Turning an M4 screw shifts a camera's lens standard across its carriage, and the carriage needs a nut for it. Heights are from the screw's axis. The carriage plate lies from 11.15 to 6.6 mm below, with an upright 6.53 mm hole through it; a sliding deck passes 11.2 mm below. The standard moves over the plate, and its slot leaves 6.9 mm of width and 4.0 mm of height above the axis. The nut goes in from below once the standard is on, and the screw follows from the side. The thrust is 5 N either way. The hole and the screw's bearings won't line up perfectly, and nobody will oil the thread. Make 1,000 yearly.

A fixed nut would bind on any misalignment, so this one is a loose upright pin, tapped across. It can turn and move endwise in its hole until it lines up, and the screw then keeps it from falling out.

The pin is 6.5 mm in diameter and 14.2 mm long. It reaches 3.6 mm above the axis, 0.4 mm short of the slot's roof, and 10.6 mm below, 0.6 mm clear of the deck. That leaves 4 mm of it in the plate. The thread is 6.5 mm long, about nine turns, with 1.25 mm of metal each side.

A slot 1.2 mm wide in the lower end runs parallel to the thread. A screwdriver there turns the nut to meet the screw, and shows which way it faces. At the plate, 5 N bends the pin by only 33 / 27 = 1.2 MPa. Plain C360 brass taps cleanly and runs dry on the screw.

The model, in OpenSCAD:

```openscad
// Shift nut, upside down: z = 0 is the screw's axis, and z points down in the camera.

$fn = 96;

SCREW_D = 4;
NUT_D = 6.5;
NUT_END = 3.6;
SHIFT_NUT = 14.2;
SLOT_WIDTH = 1.2;
SLOT_DEPTH = 0.6;
CHAMFER = 0.3;

module nut_blank(length) {
    r = NUT_D / 2;
    translate([0, 0, -NUT_END])
        rotate_extrude()
            polygon([
                [0, 0],
                [r - CHAMFER, 0],
                [r, CHAMFER],
                [r, length - CHAMFER],
                [r - CHAMFER, length],
                [0, length]
            ]);
}

// A pin along z, tapped across at z = 0
module barrel_nut(length) {
    difference() {
        nut_blank(length);
        rotate([0, 90, 0])
            cylinder(d = SCREW_D, h = 2 * NUT_D, center = true);
    }
}

// Floats in the carriage, and so lines up with the screw; a screwdriver in its slot turns it to start the thread
module slot() {
    translate([0, 0, SHIFT_NUT - NUT_END])
        cube([2 * NUT_D, SLOT_WIDTH, 2 * SLOT_DEPTH], center = true);
}

difference() {
    barrel_nut(SHIFT_NUT);
    slot();
}
```
